A small upright axis carries a camera through 210 mm, and this is its backbone. Measure down from the outer face of the 2 mm plate that closes its top end, and forward from its flat back. A 40 mm square servo lies inside, its axis 35 mm forward and its flange 100 mm down, followed by a 62 mm bearing block. A 15 mm wide rail with M3 holes every 40 mm runs from 149 to 439 mm; a tail block starts at 441 mm. The slide, 39 mm wide, reaches out at the front. The body hangs on a bracket behind it, by M5 screws 158 and 248 mm down, 22 mm each side of the centreline, and by 4 mm dowels 156 and 250 mm down, 13 mm off it. Four M3 screws hold the top plate, and four more the tail block, which also sits on two 4 mm dowels; sunk M4 screws 120 and 142 mm down, 12 mm each side, hold the bearing block. Inside the left wall, seen from the front, three Hall switches sit 183, 239 and 405 mm down and 28.5 mm forward; grease goes in through the same wall 350 mm down, 17 and 35 mm forward. On the back, behind the motor, are a sensor board, by M3 screws 31 mm down and 22 mm each side, and its box, by M4 screws 12.5 and 58.5 mm down and 12 mm each side. The switches' leads reach the board through a 12 mm bush 46.5 mm down and 20.4 mm to the left. A stalled drive can push 537 N forward on the slide, 399 mm down. Needed: 50 a year, and as many of a longer axis with the same motor and rail.

Motor, screw and rail want one straight channel, open at the front. With two lengths sharing the section, a 6063-T6 extrusion pays for its die, and only the faces that locate something are milled: the floor, and the rail's seat with a shoulder along one side.

The section is 60 x 44 mm with 3.5 mm walls, sawn to 439 mm. Lips at the mouth stiffen the walls and leave 44 mm, enough for the 40 mm motor and the 39 mm slide. Beside the floor, ledges 14 mm thick give the M5 screws deep threads. Below the lower screws the push bends the body with 537 x 0.151 = 81 N m; over a section modulus of about 5,500 mm³ that is 15 MPa. One dowel enters a round hole and the other a slot, so their pitch may vary.

CAD program (FreeCAD, mm):

```python
"""Z body. x runs down from the outer face of the 2 mm top plate, so the body starts at x = 2; y runs to the right, seen from the front, and z forward from the flat back.
In the cuts, DOWN therefore looks out of the back, and FRONT out of the left side."""

import math
import FreeCAD as App
import Part
from FreeCAD import Vector

DOWN, RIGHT, LEFT, FRONT = Vector(0, 0, -1), Vector(1, 0, 0), Vector(-1, 0, 0), Vector(0, -1, 0)
PITCH = {2.5: 0.45, 3: 0.5, 4: 0.7, 5: 0.8, 6: 1, 8: 1.25, 12: 1.75}
TAP_DRILL = {3: 2.5, 4: 3.3, 5: 4.2, 6: 5, 8: 6.8, 12: 10.2}
CLEARANCE = {3: 3.4, 4: 4.5, 5: 5.5, 6: 6.6, 8: 9}
SHEET = 2
AXIS_H = 35
RAIL_W = 15
GREASE_PORT = 5
BUMPER_LONG, BUMPER_SUNK, BUMPER_ROOM = 10, 5, 5
SWITCH_H = 28.5
SWITCH_HOLES = 13
HOME_OFFSET = 50
SWITCH_REACH, LIMIT_MARGIN = 4, 2  # a switch answers this far from its middle; the limits trip this far beyond the stroke
WIDTH, SIDE, WALL, FLOOR, SEAT, CHANNEL, GROOVE = 60, 44, 3.5, 6, 5, 36, 38
PORTS = ((25.5, 4.5), (25.5, 39.5))
MOUNT_Y = 22
TAIL_DOWELS = (22, 10)
GREASE_Z = 17
OVERTRAVEL = 5
# miniature size 15 rail and its long guide block
SEAT_PLAY, RAIL_PITCH, RAIL_M = 0.1, 40, 3
GUIDE_L = 58.8
NOSE = 32
DOWEL = 4
BLOCK = 62
BLOCK_SCREWS = (20, 42)
BLOCK_SCREW_Y = 12
LEDGE_H = 14
DOWEL_L, DOWEL_GRIP, DOWEL_LEAD_IN = 12, 0.02, 0.3
DOWEL_FLOAT = 1  # the room, each way, that a slot leaves the second dowel of a pair

STROKE, FLANGE, BACK_ROOM, GREASE_X = 210, 100, 17, 350
MOUNTS = (158, 248)
DOWELS = ((156, 13), (250, 13))
BOX_SCREWS = ((12.5, 58.5), 12)
Z_LEAD_HOLE = (46.5, -20.4)
BUSH_D = 12
BOARD_HOLES = 44
BOARD_X = 31

# The lengths follow from the stroke, from the carriage and from where the motor's flange lies.
end_room = OVERTRAVEL + BUMPER_LONG - BUMPER_SUNK
home = FLANGE + BLOCK + end_room + BACK_ROOM
end = home + STROKE + NOSE + end_room
rail_l = 5 * math.ceil((STROKE + 2 * (OVERTRAVEL + BUMPER_ROOM) + GUIDE_L) / 5)
count = int((rail_l - 12) // RAIL_PITCH) + 1
rail_x = home + STROKE / 2
rail_holes = [(k - (count - 1) / 2) * RAIL_PITCH for k in range(count)]
switches = [home - LIMIT_MARGIN - SWITCH_REACH, home + HOME_OFFSET, home + STROKE + LIMIT_MARGIN + SWITCH_REACH]


def both(half):
    return (-half, half)


def spots(xs, ys, z):
    """Every point that the given x and y values make at one height."""
    return [Vector(x, y, z) for x in xs for y in ys]


def mirrored(half):
    """A closed outline from its right half."""
    return [*half, *((-u, v) for u, v in reversed(half))]


def hole(points, way, d, depth, mouth=None):
    """Cutters for holes in a face that looks toward way."""
    tools = []
    for point in points:
        tools.append(Part.makeCylinder(d / 2, depth, point, -way))
        if mouth:
            tools.append(Part.makeCone(mouth / 2, d / 2, (mouth - d) / 2, point, -way))
    return tools


def drill_point(points, way, d, depth):
    """The drill's point at the bottom of blind holes."""
    return [Part.makeCone(d / 2, 0, 0.3 * d, point - way * depth, -way) for point in points]


def tapped(points, way, m, deep, through=False):
    tools = hole(points, way, m, deep)
    if not through:
        depth = deep + 3 * PITCH[m]
        tools += hole(points, way, TAP_DRILL[m], depth) + drill_point(points, way, TAP_DRILL[m], depth)
    return tools


def countersunk(points, way, m, thick):
    return hole(points, way, CLEARANCE[m], thick, mouth=2.24 * m)  # ISO 10642


def slot(middle, d):
    """The outline of a slot along x."""
    a, b = middle - Vector(DOWEL_FLOAT, 0, 0), middle + Vector(DOWEL_FLOAT, 0, 0)
    flank, tip = Vector(0, d / 2, 0), Vector(d / 2, 0, 0)
    return Part.Wire([
        Part.LineSegment(a - flank, b - flank).toShape(),
        Part.Arc(b - flank, b + tip, b + flank).toShape(),
        Part.LineSegment(b + flank, a + flank).toShape(),
        Part.Arc(a + flank, a - tip, a - flank).toShape(),
    ])


def dowel_slot(point, d, deep):
    """A slot that fits a dowel by its flanks, with a lead-in."""
    mouth = [slot(point, d + 2 * DOWEL_LEAD_IN), slot(point + Vector(0, 0, DOWEL_LEAD_IN), d)]
    return [Part.Face(slot(point, d)).extrude(Vector(0, 0, deep)), Part.makeLoft(mouth, True, True)]


def dowel_seats(points, d, deep):
    """Slips over two dowels: a reamed hole locates the piece, and a slot that points at the hole keeps it from turning, whatever their pitch."""
    first, second = points
    return hole([first], DOWN, d, deep, mouth=d + 2 * DOWEL_LEAD_IN) + dowel_slot(second, d, deep)


def port_spots(x):
    """Where the end plates are screwed to a body."""
    return [Vector(x, side * y, z) for y, z in PORTS for side in (-1, 1)]


def body_section():
    """The channel, with a line along each side and ribs for the end screws."""
    side, inner, channel = WIDTH / 2, WIDTH / 2 - WALL, CHANNEL / 2
    outside = [(side - 1, 0), (side, 1), (side, GROOVE - 1.5), (side - 0.8, GROOVE - 0.7), (side - 0.8, GROOVE + 0.7), (side, GROOVE + 1.5), (side, SIDE - 1), (side - 1, SIDE)]
    inside = [(side - 8, SIDE), (side - 8, SIDE - 8), (inner, SIDE - 10), (inner, LEDGE_H), (channel, LEDGE_H), (channel, FLOOR)]
    points = [Vector(SHEET, y, z) for y, z in mirrored([*outside, *inside])]
    return Part.Face(Part.makePolygon([*points, points[0]]))


body = body_section().extrude(Vector(end - SHEET, 0, 0))

# The shoulder of the rail seat at +y locates the rail.
body = body.cut(Part.makeBox(end, RAIL_W + SEAT_PLAY, LEDGE_H - SEAT, Vector(0, -RAIL_W / 2 - SEAT_PLAY, SEAT)))

cuts = tapped(spots([rail_x + x for x in rail_holes], (0,), 0), DOWN, RAIL_M, SEAT, through=True)
cuts += countersunk(spots([FLANGE + x for x in BLOCK_SCREWS], both(BLOCK_SCREW_Y), 0), DOWN, 4, FLOOR)
switch_screws = [x + along for x in switches for along in both(SWITCH_HOLES / 2)]
cuts += countersunk(spots(switch_screws, (-WIDTH / 2,), SWITCH_H), FRONT, 3, WALL)
cuts += tapped(port_spots(SHEET), LEFT, 3, 7)
cuts += tapped(port_spots(end), RIGHT, 3, 9)

tail_spots = spots((end,), both(TAIL_DOWELS[0]), TAIL_DOWELS[1])
tail_deep = DOWEL_L / 2 + 0.5
cuts += hole(tail_spots, RIGHT, DOWEL - DOWEL_GRIP, tail_deep, mouth=DOWEL + 2 * DOWEL_LEAD_IN)
cuts += drill_point(tail_spots, RIGHT, DOWEL - 0.2, tail_deep)
cuts += dowel_seats([Vector(x, y, 0) for x, y in DOWELS], DOWEL, FLOOR)

# grease ports
cuts += hole([Vector(GREASE_X, -WIDTH / 2, GREASE_Z)], FRONT, GREASE_PORT, WALL)
cuts += tapped(spots(MOUNTS, both(MOUNT_Y), 0), DOWN, 5, LEDGE_H, through=True)
cuts += hole([Vector(GREASE_X, -WIDTH / 2, AXIS_H)], FRONT, GREASE_PORT, 8)

cuts += tapped(spots((BOARD_X,), both(BOARD_HOLES / 2), 0), DOWN, 3, 7.5)
cuts += tapped(spots(BOX_SCREWS[0], both(BOX_SCREWS[1]), 0), DOWN, 4, FLOOR, through=True)
cuts += hole([Vector(*Z_LEAD_HOLE, 0)], DOWN, BUSH_D, LEDGE_H)

result = body.cut(cuts).removeSplitter()
Part.show(result)
```
